A child switches a toy quadcopter on and off by pressing this piece, which passes the push to a switch on the circuit board inside. Measure from the middle of the switch plunger's top. The plunger is 3.5 mm across, moves 0.25 mm and needs 3.5 N; its 6 mm square body starts 0.8 mm lower and is 3.5 mm high. The opening in the body shell above is 6.6 mm wide. It runs from 7.4 mm behind the datum to 4 mm ahead, then narrows to a rounded point at 7 mm ahead. The shell's guide face round it looks down from 1.5 mm above the datum, and the shell's outer surface rises from 4.0 mm at the front to 4.6 mm at the rear. From 3.3 mm above the datum upward, the opening flares out at about 45°. The piece must not fall out, turn, or hold the switch down when the shell is closed, and must survive a 50 N thumb. The yearly need is 100,000.

Nothing may fasten this button, since it has to move, so its shape must trap and guide it. It is an ABS moulding, parted at a flange.

The flange stands out 1.2 mm all round and is 1.1 mm thick, so the button cannot leave through the opening. Its top lies 0.2 mm under the guide face when the button rests on the plunger. That free play keeps the closed shell from pressing the switch.

The cap fills the opening with 0.2 mm of gap up to the flare, and its sloping top follows the shell. Three shallow grooves cross the top.

Underneath, a post 2 mm across reaches down to the plunger. At 50 N its narrow end carries 50 / 2.8 mm² = 18 MPa, well within ABS. Two legs, 2.8 mm long, reach round the switch's body with 0.1 mm on each side. They hold the button upright and square while the shell is lowered over it, and have a lead-in at their ends.

CAD program (build123d, mm):

```python
"""Power button. The middle of the switch plunger's top lies at (0, 6, 31.9), z is up and the front is toward -y."""

import math
from build123d import *

ABS_WALL = 0.9
DRAFT = 1
PLAY = 0.1
UP = (Align.CENTER, Align.CENTER, Align.MIN)
LEAD_IN = 0.3
BOARD_T = 0.8
BOARD_Y = 1.5
BOARD_Z = 26.8
SWITCH_Y = 4.5
SWITCH_W = 6
SWITCH_H = 4.3
BUTTON_PLAN = [(3.1, 13.2), (3.1, 2), (0, -1.3)]
BUTTON_FLANGE = 1.2
BUTTON_WALL = 1.1
BUTTON_GUIDE_Z = 33.4
BUTTON_LEG_L = 2.8  # two legs reach round the switch, and hold the button upright and square while the shells are closed
BUTTON_LIFT = 0.2  # free play over the switch, so that the closed shells never hold it down
BUTTON_FLANGE_Z = BUTTON_GUIDE_Z - BUTTON_LIFT - BUTTON_WALL
BUTTON_TOP = [(-1, 35.9), (13, 36.5)]
BUTTON_GROOVES_Y = (4.5, 7.3, 10.8)


def post(d, z0, z1, draft=DRAFT):
    """A round boss or pin that is d across at z0 and narrows toward z1; with a negative draft it widens."""
    less = abs(z1 - z0) * math.tan(math.radians(draft))
    place = Plane((0, 0, z0), z_dir=(0, 0, z1 - z0))
    return Solid.make_cone(d / 2, d / 2 - less, abs(z1 - z0), place) if draft else Solid.make_cylinder(d / 2, abs(z1 - z0), place)


def outline(half, radius, more=0.0):
    """A plan that is the same on both sides of x = 0, with round corners, grown by more."""
    with BuildSketch() as plan:
        Polygon(*half[::-1], *[(-x, y) for x, y in half if x], align=None)
        if more:
            offset(amount=more, kind=Kind.INTERSECTION)
        fillet(plan.vertices(), radius + more)
    return plan.sketch


def prism(plan, z0, z1, draft=0):
    return extrude(Plane.XY.offset(z0) * plan, amount=abs(z1 - z0), dir=(0, 0, math.copysign(1, z1 - z0)), taper=draft)


def button_plan(more=0.0):
    return outline(BUTTON_PLAN, 1.2, more)


def button_legs():
    """A square collar round the switch, open at both ends, with a lead-in."""
    inner, foot = SWITCH_W + 2 * PLAY, BUTTON_FLANGE_Z - BUTTON_LEG_L
    with BuildPart() as legs:
        with BuildSketch(Plane.XY.offset(foot)):
            Rectangle(inner + 2 * BUTTON_FLANGE, inner + 2 * BUTTON_FLANGE)
            Rectangle(inner, inner, mode=Mode.SUBTRACT)
        extrude(amount=BUTTON_LEG_L)
        chamfer(legs.faces().sort_by(Axis.Z)[0].inner_wires()[0].edges(), LEAD_IN)
        with Locations((0, 0, foot)):
            Box(2 * (BUTTON_PLAN[0][0] - ABS_WALL), 2 * inner, BUTTON_LEG_L, align=UP, mode=Mode.SUBTRACT)
    return legs.part


(y0, z0), (y1, z1) = BUTTON_TOP
crown = Plane((0, y0, z0), x_dir=(1, 0, 0), z_dir=(0, z0 - z1, y1 - y0))
flange = prism(button_plan(BUTTON_FLANGE), BUTTON_FLANGE_Z, BUTTON_FLANGE_Z + BUTTON_WALL)
cap = loft([Plane.XY.offset(BUTTON_FLANGE_Z + BUTTON_WALL) * button_plan(), Plane.XY.offset(z1 + 1) * button_plan(-0.07)], ruled=True)
hollow = prism(outline(BUTTON_PLAN, 1.6, -BUTTON_WALL), BUTTON_FLANGE_Z, z0 - BUTTON_WALL, DRAFT)
with BuildPart() as button:
    add([flange, cap])
    split(bisect_by=crown, keep=Keep.BOTTOM)
    chamfer(button.faces().sort_by(Axis.Z)[-1].edges(), LEAD_IN)
    with Locations(*[crown.location * Pos(0, y - y0) for y in BUTTON_GROOVES_Y]):
        Cylinder(0.25, 4 * BUTTON_PLAN[0][0], rotation=(0, 90, 0), mode=Mode.SUBTRACT)
    add(hollow, mode=Mode.SUBTRACT)
    with Locations((0, BOARD_Y + SWITCH_Y)):
        add([post(2, z0 - BUTTON_WALL, BOARD_Z + BOARD_T + SWITCH_H), *button_legs().solids()])

result = button.part
```
